Rain must stay out of a robot's cargo bin when its lid is shut. The lid closes by little more than its own weight, so the seal has only 8 N to work with.

- The bin's opening is edged by a raised lip. On top it is 2.2 mm wide and measures 293 × 327 mm inside, with corners of about 10 mm radius.
- With the lid shut, a flat plate in it lies 4 mm above the lip. The seal is fixed to this plate, which is 312 × 342 mm with 24 mm corners.
- Six screw heads, 5.5 mm across, stand on the plate in two rows 132 mm either side of the middle.
- Lid and lip may be a few millimetres out of line.
- Opened many times a day, outdoors. 250 a year.

The lip's top is about 1,230 mm long and 2.2 mm wide, or 2,700 mm². Under 8 N that gives only 3 kPa, so solid rubber is out and the seal has to be a very soft foam.

A free thickness of 6 mm in a 4 mm gap lets the lip sink in by 2 mm, a third of the thickness. That takes up unevenness without holding the lid open, provided the foam yields at about 2.5 kPa.

The frame is 306 × 340 mm outside and 286 × 320 mm inside, so 10 mm wide. The lip has about 3.5 mm of foam inside it and 4 mm outside, which allows for a lid that sits askew. The inner edge lies 8 mm clear of the screw heads, and the outer edge stays on the plate.

It is die-cut from sheet in one piece, so no joint can leak, and bonded to the plate.

CAD program (CadQuery, mm):

```python
"""Lid gasket. Semi-closed EPDM foam of 2.5 kPa: the rim's lip sinks a third into it under the 8 N that the lid lays on it."""

import cadquery as cq

OPENING = (292, 326, 10)
LID_GASKET_T = 6

w, length, r = OPENING
outer = cq.Workplane("XY").rect(w + 14, length + 14).extrude(LID_GASKET_T).edges("|Z").fillet(r + 12)
inner = cq.Workplane("XY").rect(w - 6, length - 6).extrude(LID_GASKET_T).edges("|Z").fillet(r)

result = outer.cut(inner)
```
